Design the plate that closes the lower end of a flat battery case, gastight for life; one million are needed a year. The case is a rectangular aluminium 3003 tube, 130 x 36 mm outside with 2 mm corner radii and a 0.6 mm wall, so its bore is 128.8 x 34.8 mm, and its end is milled square. The plate must not stand out beyond the tube's sides, because an insulating film is shrunk over both; it holds liquid electrolyte and gas at up to 1.2 MPa, and it stands on a flat floor that backs it.

The joint must be tight and flush, and the plate must find its own place on a thin-walled tube. I stamp it from aluminium 3003, the tube's own alloy, so that the two weld well.

A brim 0.8 mm thick has the tube's outline and lies on its milled end, where a laser welds the seam from the side. Inside it a spigot, 0.1 mm clear of the bore on each side, centres the plate and backs the seam. A 0.3 mm chamfer leads it in.

The whole plate is 1.5 mm thick. Unsupported, with its edges held, it would see 1.2 × 34.8² / (2 × 1.5²) = 323 MPa at full gas pressure, far over its yield of about 145 MPa. It therefore relies on the floor, and may bulge onto it in an abused cell. The shape is shallow enough to blank and coin, then trim and deburr.

The model, in CadQuery:

```python
"""Can base, drawn upside down: its outer face is at z = 0 and its spigot points down."""

import cadquery as cq

WIDTH = 130
THICK = 36
CORNER = 2
WALL, BASE = 0.6, 1.5
BRIM, SPIGOT_GAP, SPIGOT_LEAD = 0.8, 0.1, 0.3  # the plate seats on the tube's end by its brim
thickness = BASE

inset = WALL + SPIGOT_GAP

brim = cq.Workplane("XY").rect(WIDTH, THICK).extrude(-BRIM).edges("|Z").fillet(CORNER)

spigot = (
    cq.Workplane("XY", origin=(0, 0, -BRIM))
    .rect(WIDTH - 2 * inset, THICK - 2 * inset)
    .extrude(BRIM - thickness)
    .edges("|Z")
    .fillet(CORNER - inset)
    .faces("<Z")
    .edges()
    .chamfer(SPIGOT_LEAD)
)

result = brim.union(spigot)
```
